The job is to insulate a servo motor's coils from the stator iron. The drive supplies up to 600 V AC.

The slot runs the full 79.8 mm of the stack. Its sides follow two 5.5 mm wide teeth set 30 degrees apart, from 21.5 to 32 mm from the axis, with 0.8 mm corner radii and a shallow 7 mm curve at the back. The mouth is 2.4 mm wide. A 1.6 mm winding needle works through it and needs a clear lane of 2 mm. At each end a plastic saddle 5.2 mm wide carries the turns over the tooth, and its straight flanks end 3.4 mm beyond the iron. After winding, a plastic wedge slides into the lane; its foot shuts the mouth and laps the film there.

The part goes in before winding and must stay put by itself until resin fixes it. Every tenth of a millimetre it takes is lost to copper. 240,000 a year.

Thin film takes the least room from the copper. I choose PET 0.25 mm thick, cut from the roll on a steel-rule die and creased over a hot form to the slot's outline. 600 V AC peaks at 850 V, and a long cable can double the drive's pulses to 1.7 kV. The film then sees 6.8 kV/mm, still far below what polyester withstands. Its limit is heat, about 130 °C, and the winding must be kept to that.

The creased film wants to open, so it presses against the slot and stays there during winding.

It is 85.8 mm long and stands out 3 mm at each end. That lengthens the path from wire to iron, yet stays under the 3.4 mm of the saddle's flank, which backs the film right to its edge. The film's inner face stands 0.4 mm outside the flank, so the turns do lean on that edge as they round the saddle, but they can't fold it over.

At the mouth the film folds over both tooth tips and stops 2 mm apart. Each lip covers the iron's edge by 0.2 mm and shields the wire from it, while the needle keeps its lane. Alone, the lip leaves only 0.45 mm of surface between wire and iron, too little for 600 V. The wedge's foot lengthens that to about 3 mm, so the winding must not be powered without its wedges.

CAD program (FreeCAD, mm):

```python
"""Slot liner. Insulating film, creased to the slot; it springs in, and its lips reach over the tooth tips as far as the needle's lane."""

import math
import FreeCAD as App
import Part
from FreeCAD import Vector

SHEET_T, SHEETS = 0.35, 228  # thin, for 500 Hz at full speed
SLOTS = 12
TOOTH_W, TIP_U, YOKE_U = 5.5, 21.5, 32  # _U: from the axis, along the middle of a tooth
MOUTH_W, SLOT_R, APEX_R = 2.4, 0.8, 7
LINER_T, LINER_OUT = 0.25, 3
LANE = 2
STACK_L = SHEETS * SHEET_T
HALF_PITCH = 180 / SLOTS


def slot_corners(inset=0):
    """A slot that lies along X, from its mouth round one side to its apex, as (x, y, fillet)."""
    c, s = math.cos(math.radians(HALF_PITCH)), math.sin(math.radians(HALF_PITCH))
    tip, yoke, side = TIP_U + inset, YOKE_U - inset, TOOTH_W / 2 + inset
    return [(tip / c, 0, 0), *((u * c + side * s, side * c - u * s, SLOT_R - inset) for u in (tip, yoke)), (yoke / c, 0, APEX_R - inset)]


def slot_section(inset=0):
    half = slot_corners(inset)
    corners = half + [(x, -y, r) for x, y, r in half[2:0:-1]]
    points = [Vector(x, y, 0) for x, y, r in corners]
    edges = []
    start = end = points[0]
    for i in range(1, len(points)):
        p, r = points[i], corners[i][2]
        a = (points[i - 1] - p).normalize()
        b = (points[(i + 1) % len(points)] - p).normalize()
        half_angle = a.getAngle(b) / 2
        setback = r / math.tan(half_angle)
        middle = p + (a + b).normalize() * (r / math.sin(half_angle) - r)
        edges.append(Part.LineSegment(end, p + a * setback).toShape())
        end = p + b * setback
        edges.append(Part.Arc(p + a * setback, middle, end).toShape())
    edges.append(Part.LineSegment(end, start).toShape())
    return Part.Face(Part.Wire(edges))


length = STACK_L + 2 * LINER_OUT
liner = slot_section().extrude(Vector(0, 0, length))
liner = liner.cut(slot_section(LINER_T).extrude(Vector(0, 0, length)))
liner = liner.cut(Part.makeBox(2 * MOUTH_W, LANE, length, Vector(TIP_U - MOUTH_W, -LANE / 2, 0)))

result = liner.translated(Vector(0, 0, -length / 2))
Part.show(result)
```
